A parked Type 2 connector needs a weatherproof holder in the side of an outdoor charging box, 4,000 a year. With z running outward along the connector's axis from its parked rim, and y up, the connector has a well 51.8 across, flat at y = 18.9 and 35.5 deep, in a shroud 60 across; its tubes, 13.8 and 9.3 across, start 8 mm behind the rim at the standard's seven places, and a leaf spring 12 wide, screwed down at y = 32, catches it from above. The holder fixes from inside to a steel wall whose inner face is z = 36.5, with a 65 mm opening and M4 studs at x = ±31, y = ±30, over a foam seal pressed to 2 mm; a hand on the handle pulls up to 200 N on a stud, and the room inside ends 43 below the axis, 40 to the front and 50 in from the wall.

A closed cup keeps rain out of the box even with the connector drawn, so only the flange needs a seal. Glass-filled nylon bears the stud loads and moulds the cup and its dummy inlet in one piece.

The block is 33.5 long and tapers from 51.4 to 50.7 across, which leaves about 0.4 a side in the connector's well. Its flat keys the connector, and the cup's floor stops the rim. The groove is 64.5 across at the floor. Bores 29 deep clear the tubes, and their mouths are chamfered to lead them in.

A solid block would sink and warp, so it is cored from behind between the bores, with 2 mm left at its face. Four bosses 2 mm high meet the steel wall: they set the foam's squeeze and take the nuts' load. A channel 13 wide holds the spring, and its screw has a boss behind the floor. The cup's wall is 2.5 mm.

The part in build123d (millimetres):

```python
"""Holster. A closed cup round a Type 2 male block without pins."""

import math
from build123d import *

STEEL = 1.5
BODY_W = 260
M4_CLEAR = 4.8
SQUEEZED = 2
STOP_D = 7.8
PILOT_D, BOSS_D = 2.4, 6  # for 2.9 thread-forming screws
EARTH = {"PE": (0, 0)}
POWER = {"L1": (-16, 0), "N": (16, 0), "L2": (-8, -13.9), "L3": (8, -13.9)}
SIGNAL = {"CP": (8, 11.2), "PP": (-8, 11.2)}
BLOCK_FACE_R, BLOCK_FOOT_R, BLOCK_FLAT, BLOCK_L, GROOVE_R = 25.35, 25.7, 18.6, 33.5, 32.25  # the holster's block is 0.2 under at its foot
POWER_SOCKET = dict(pin=6, bore=14.5, tube=13.8, mouth=13.5, body=8.5, collar=10.5, clear=6.4, band=6.9, band_l=10, waist=5.6, barrel=5.4, core=3.6, slot=5)
EARTH_SOCKET = POWER_SOCKET | dict(mouth=10.5)  # longer, so that earth makes first and breaks last
SIGNAL_SOCKET = dict(pin=3, bore=10, tube=9.3, mouth=20, body=5.4, collar=7.4, clear=3.4, band=3.8, band_l=8, waist=2.7, barrel=3, core=1.5, slot=2.6)  # the pilot breaks first
CONTACTS = ((list(EARTH.values()), EARTH_SOCKET), (list(POWER.values()), POWER_SOCKET), (list(SIGNAL.values()), SIGNAL_SOCKET))
EDGE = 0.3
BLOCK_LEAD = 1
DRAFT = 0.6
RIM_X = 92
WALL_IN = BODY_W / 2 - STEEL - RIM_X
CUP_WALL, CUP_FILLET, HOLSTER_FLANGE, HOLSTER_RISE = 2.5, 1.25, (76, 84, 3), 3
HOLSTER_STUDS = [(i * 31, j * 30) for i in (-1, 1) for j in (-1, 1)]
MOUTH = WALL_IN - SQUEEZED
BORE_DEEP, BLOCK_WALL, CORING_D = 29, 2, 4
CORINGS = [(-17.3, 11.8), (17.3, 11.8), (-18.5, -10.8), (18.5, -10.8), (0, -21.4), (0, 14.6)]  # between the bores, from behind
CHANNEL_W, CHANNEL_TOP, SPRING_SCREW_Y, SPRING_PILOT = 13, 37, 32, 10
DOWN = (Align.CENTER, Align.CENTER, Align.MAX)


def keyed(r, flat):
    """The Type 2 outline: a circle with a flat on top."""
    with BuildSketch() as outline:
        Circle(r)
        with Locations((0, flat)):
            Rectangle(2 * r, r, align=(Align.CENTER, Align.MIN), mode=Mode.SUBTRACT)
    return outline.sketch


def slope(length, lean=DRAFT):
    return length * math.tan(math.radians(lean))


def pegs(places, d, z0, z1, grow=-1, mode=Mode.ADD):
    """Drafted pegs or holes, d across at z0, that narrow (or grow) toward z1."""
    with BuildSketch(Plane.XY.offset(z0)) as feet:
        with Locations(*places):
            Circle(d / 2)
    extrude(feet.sketch, z1 - z0, taper=-grow * DRAFT, mode=mode)


def holes(plane, deep, *groups):
    """Through holes in a wall, each group a diameter and its places."""
    with BuildSketch(plane) as circles:
        for d, places in groups:
            with Locations(*places):
                Circle(d / 2)
    extrude(circles.sketch, deep, mode=Mode.SUBTRACT)


def lead_in(places, d, z):
    """Chamfers the mouths of holes that open upward at z."""
    with Locations(*((x, y, z) for x, y in places)):
        Cone(d / 2 - EDGE, d / 2 + EDGE, 2 * EDGE, align=DOWN, mode=Mode.SUBTRACT)


def faces_at(builder, z):
    return builder.faces().filter_by(Plane.XY).filter_by_position(Axis.Z, z - 0.01, z + 0.01)


def holster_room(grow):
    """Outline of the groove round the block, with the channel of the catch spring."""
    with BuildSketch() as room:
        Circle(GROOVE_R + grow)
        Rectangle(CHANNEL_W + 2 * grow, CHANNEL_TOP + grow, align=(Align.CENTER, Align.MIN))
    return room.sketch


def holster_flange():
    with BuildSketch() as flange:
        with Locations((0, HOLSTER_RISE)):
            RectangleRounded(*HOLSTER_FLANGE[:2], 8)
    return flange.sketch


with BuildPart() as holster:
    extrude(Pos(0, 0, MOUTH) * holster_room(CUP_WALL + slope(MOUTH)), -MOUTH - CUP_WALL, taper=DRAFT)
    fillet(faces_at(holster, -CUP_WALL).edges(), CUP_FILLET + CUP_WALL)
    extrude(Pos(0, 0, MOUTH) * holster_flange(), -HOLSTER_FLANGE[2], taper=1)
    fillet(faces_at(holster, MOUTH - HOLSTER_FLANGE[2])[0].inner_wires().edges(), CUP_FILLET)
    extrude(Pos(0, 0, MOUTH) * holster_room(slope(MOUTH)), -MOUTH, taper=DRAFT, mode=Mode.SUBTRACT)
    lean = BLOCK_FOOT_R - BLOCK_FACE_R
    extrude(keyed(BLOCK_FOOT_R, BLOCK_FLAT + lean / 2), BLOCK_L, taper=math.degrees(math.atan(lean / BLOCK_L)))
    fillet(faces_at(holster, 0).edges().filter_by_position(Axis.Y, -GROOVE_R, BLOCK_FOOT_R), CUP_FILLET)  # not in the channel, where the spring's foot lies
    chamfer(faces_at(holster, BLOCK_L).edges(), BLOCK_LEAD)
    for places, size in CONTACTS:
        pegs(places, size["bore"] + slope(BORE_DEEP), BLOCK_L, BLOCK_L - BORE_DEEP, mode=Mode.SUBTRACT)
        lead_in(places, size["bore"] + slope(BORE_DEEP), BLOCK_L)
    fillet(faces_at(holster, BLOCK_L - BORE_DEEP).edges(), CUP_FILLET)
    extrude(Pos(0, 0, -CUP_WALL) * keyed(BLOCK_FOOT_R - BLOCK_WALL, BLOCK_FLAT - BLOCK_WALL + 0.3), BLOCK_L - BORE_DEEP, taper=1, mode=Mode.SUBTRACT)
    fillet(faces_at(holster, -CUP_WALL)[0].inner_wires().edges(), CUP_FILLET + BLOCK_WALL)
    pegs(CORINGS, CORING_D, 0, BLOCK_L - BLOCK_WALL, mode=Mode.SUBTRACT)
    pegs(HOLSTER_STUDS, STOP_D, MOUTH, WALL_IN)
    holes(Plane.XY.offset(WALL_IN), -SQUEEZED - HOLSTER_FLANGE[2], (M4_CLEAR, HOLSTER_STUDS))
    pegs([(0, SPRING_SCREW_Y)], BOSS_D + 0.5, -CUP_WALL, -SPRING_PILOT - 2)
    pegs([(0, SPRING_SCREW_Y)], PILOT_D, 0, -SPRING_PILOT, mode=Mode.SUBTRACT)

result = holster.part
```
